Design the rigid link that curls the tip of a thumb prosthesis as the stump bends. It works both ways.

Datum: rear hinge axis, x toward the front hinge, y toward the nail, z along the pins.
- Front hinge at x 55.8, y 0.
- Rear: the yoke's lug ends at z −3.35; leave 0.35 mm. A pin comes through it, with a 3.79 mm shoulder entering this part by 1.4 mm and 2.6 mm of M3 × 0.35 end.
- Front: this part turns on a 3.79 mm pin between faces at z −5.65 and −9.65, in two flanged bushes, 4.525 mm outside, 1.6 mm long, flange 0.3 mm. End play 0.1 mm.
- With the thumb straight, the ring round the stump reaches up to x 18, y 5.1 and x 27, y 8.5, and it can be set 2 mm either way along that line. Pass over it.
- With the thumb straight, the head of the tip hinge's screw, 5.3 mm across, stands at x 51.3, y 6.6 and ends at z −5.6. Pass under it.
- Pull: 57 N in daily use, 380 N once.
- Sweat and washing. 300 a year.

A straight bar would run through the stump's ring, so this one arches over it, and the arch sets the material. Its centre line stands 14 mm above the line of pull: 380 × 14 = 5.3 N m. The section is 4.2 mm wide and about 4 mm thick, less a 1.3 mm bevel, with a modulus near 10 mm³. That gives roughly 530 MPa in bending, so I mill it from 420 stainless and harden it to 48 HRC.

It passes the ring's front corner with about half a millimetre to spare. Between x 34 and 48 the upper face steps down 2.3 mm, from the rear hinge's level to the front one's.

The rear eye is 4 mm thick and holds the pin in a ground pilot with thread behind it. The front eye is 3.3 mm thick: with two 0.3 mm flanges and 0.1 mm of play it fills the 4 mm gap. Its seat is ground to 4.5 mm, a light press for the bushes.

The part in CadQuery (millimetres):

```python
"""Follower."""

from math import atan2, copysign, cos, degrees, hypot, radians, sin, sqrt, tan
import cadquery as cq

FOLLOWER_LENGTH = 55.8  # rear hinge to front hinge
EYE_D, LUG_T = 5.6, 3.3
PIN_D = 3.8
PILOT_DEPTH = 1.4
THREAD_D = 3
BUSH_D = 4.5
LEAD_IN, LEAD_ANGLE = 0.3, 30  # of every bore and seat: depth, and angle from its axis
LINK_W, LINK_ROUND, EYE_BLEND = 4.2, 0.4, 3
BEVEL, BEVEL_START, BEVEL_RUN = 1.3, 3.4, 5.5  # along the nail-side edge; it runs out toward each eye
FOLLOWER_TOP_B, FOLLOWER_TOP_D, FOLLOWER_T = -3.7, -6, 4
FOLLOWER_BENDS = [(7.8, 5.4, 14), (25, 10.3, 20), (38.5, 16.6, 13)]
JOGGLE_FROM, JOGGLE_TO, JOGGLE_UNDER_TO, JOGGLE_R = 34, 48, 44, 25


def polar(r, angle, centre=(0, 0)):
    return centre[0] + r * cos(radians(angle)), centre[1] + r * sin(radians(angle))


def heading(a, b):
    return degrees(atan2(b[1] - a[1], b[0] - a[0]))


def apart(a, b):
    return hypot(b[0] - a[0], b[1] - a[1])


FOLLOWER_EYE = (FOLLOWER_LENGTH, 0)
LEAD_FLARE = LEAD_IN * tan(radians(LEAD_ANGLE))
FOLLOWER_LINE = [(0, 0, 0), *FOLLOWER_BENDS, (*FOLLOWER_EYE, 0)]
FOLLOWER_UPPER = [(-6, FOLLOWER_TOP_B, 0), (JOGGLE_FROM, FOLLOWER_TOP_B, JOGGLE_R), (JOGGLE_TO, FOLLOWER_TOP_D, JOGGLE_R), (64, FOLLOWER_TOP_D, 0)]
FOLLOWER_UNDER_B, FOLLOWER_UNDER_D = FOLLOWER_TOP_B - FOLLOWER_T, FOLLOWER_TOP_D - LUG_T
FOLLOWER_LOWER = [(-6, FOLLOWER_UNDER_B, 0), (JOGGLE_FROM, FOLLOWER_UNDER_B, JOGGLE_R), (JOGGLE_UNDER_TO, FOLLOWER_UNDER_D, JOGGLE_R), (64, FOLLOWER_UNDER_D, 0)]
THROUGH, NEAR = 40, 1e-4  # longer than any piece is thick; for picking edges


def path(corners, plane="XY"):
    """Straight lines through corners (x, y, radius), each rounded."""
    line = cq.Workplane(plane).moveTo(*corners[0][:2])
    for before, corner, after in zip(corners, corners[1:], corners[2:]):
        r = corner[2]
        if r == 0:
            line = line.lineTo(*corner[:2])
            continue
        back, ahead = heading(corner, before), heading(corner, after)
        setback = r / abs(tan(radians(ahead - back) / 2))
        line = line.lineTo(*polar(setback, back, corner))
        line = line.tangentArcPoint(polar(setback, ahead, corner), relative=False)
    return line.lineTo(*corners[-1][:2])


def level(profile, x):
    """Height at x of a side profile, given as a wire in XY."""
    edge = next(e for e in profile.Edges() if e.startPoint().x - NEAR <= x <= e.endPoint().x + NEAR)
    start, end = edge.startPoint(), edge.endPoint()
    if edge.geomType() == "LINE":
        return start.y + (end.y - start.y) * (x - start.x) / (end.x - start.x)
    centre = edge.arcCenter()
    return centre.y + copysign(sqrt(edge.radius() ** 2 - (x - centre.x) ** 2), start.y - centre.y)


def turned(points):
    """A round piece, from (radius, z) points."""
    return cq.Workplane("XZ").polyline(points).close().revolve(360, (0, 0), (0, 1))


def is_rim(edge):
    """Where the faces of two crossed extrusions meet: all edges but the seams along y and z."""
    if edge.geomType() != "LINE":
        return True
    way = edge.tangentAt(0)
    return max(abs(way.y), abs(way.z)) <= 1 - NEAR


def bore(d, length):
    """A hole from z = 0 up, with a lead-in at each mouth."""
    r = d / 2
    return turned([(0, -LEAD_IN), (r + 2 * LEAD_FLARE, -LEAD_IN), (r, LEAD_IN), (r, length - LEAD_IN), (r + 2 * LEAD_FLARE, length + LEAD_IN), (0, length + LEAD_IN)])


def pivot_seat(length):
    """The bore for a pivot screw's shoulder from z = 0 up, and the tapped hole behind it."""
    r, thread = PIN_D / 2, THREAD_D / 2
    return turned([(0, -LEAD_IN), (r + 2 * LEAD_FLARE, -LEAD_IN), (r, LEAD_IN), (r, PILOT_DEPTH), (thread, PILOT_DEPTH), (thread, length), (0, length)])


def link_plan(line):
    """A link seen along its pins: a bar on the centre line, blended into an eye at each end."""
    eyes, centre = [line[0][:2], line[-1][:2]], path(line).wire().val()

    def is_neck(edge):
        at = edge.Center().toTuple()
        on_eye = any(abs(apart(eye, at) - EYE_D / 2) < NEAR for eye in eyes)
        return on_eye and centre.distance(edge) < LINK_W / 2 + NEAR

    return (
        path(line)
        .offset2D(LINK_W / 2)
        .extrude(THROUGH, both=True)
        .union(cq.Workplane("XY").pushPoints(eyes).circle(EYE_D / 2).extrude(THROUGH, both=True))
        .edges("|Z")
        .filter(is_neck)
        .fillet(EYE_BLEND)
    )


def link_blank(line, upper, lower):
    """The plan cut to the side profile, with rounded edges."""
    side = path([*upper, *lower[::-1]], "XZ").close().extrude(THROUGH, both=True)
    return link_plan(line).intersect(side).edges().filter(is_rim).fillet(LINK_ROUND)


def bevel_sections(line, profile, side, count=33):
    """Wedges across a link's nail-side edge, on its upper (1) or lower (-1) profile."""
    centre, height = path(line).wire().val(), path(profile).wire().val()
    up, spare = cq.Vector(0, 0, side), 2 * LINK_ROUND
    length = centre.Length()
    run, sections = length - 2 * BEVEL_START, []
    for s in [run * k / (count - 1) for k in range(count)]:
        t = (BEVEL_START + s) / length
        way = centre.tangentAt(t)
        out = cq.Vector(-way.y, way.x, 0)
        edge = centre.positionAt(t) + out * (LINK_W / 2)
        edge = cq.Vector(edge.x, edge.y, level(height, edge.x))
        leg = (BEVEL + LINK_ROUND) * sin(radians(90 * min(s / BEVEL_RUN, (run - s) / BEVEL_RUN, 1))) + LINK_ROUND
        sections.append(cq.Wire.makePolygon([edge - out * leg + up * spare, edge + out * spare - up * leg, edge + (out + up) * (1.5 * spare)], close=True))
    return sections


bevel = cq.Solid.makeLoft(bevel_sections(FOLLOWER_LINE, FOLLOWER_LOWER, -1))

result = (
    link_blank(FOLLOWER_LINE, FOLLOWER_UPPER, FOLLOWER_LOWER)
    .cut(cq.Workplane(obj=bevel))
    .cut(pivot_seat(FOLLOWER_T).rotate((0, 0, 0), (1, 0, 0), 180).translate((0, 0, FOLLOWER_TOP_B)))
    .cut(bore(BUSH_D, LUG_T).translate((*FOLLOWER_EYE, FOLLOWER_UNDER_D)))
)
```
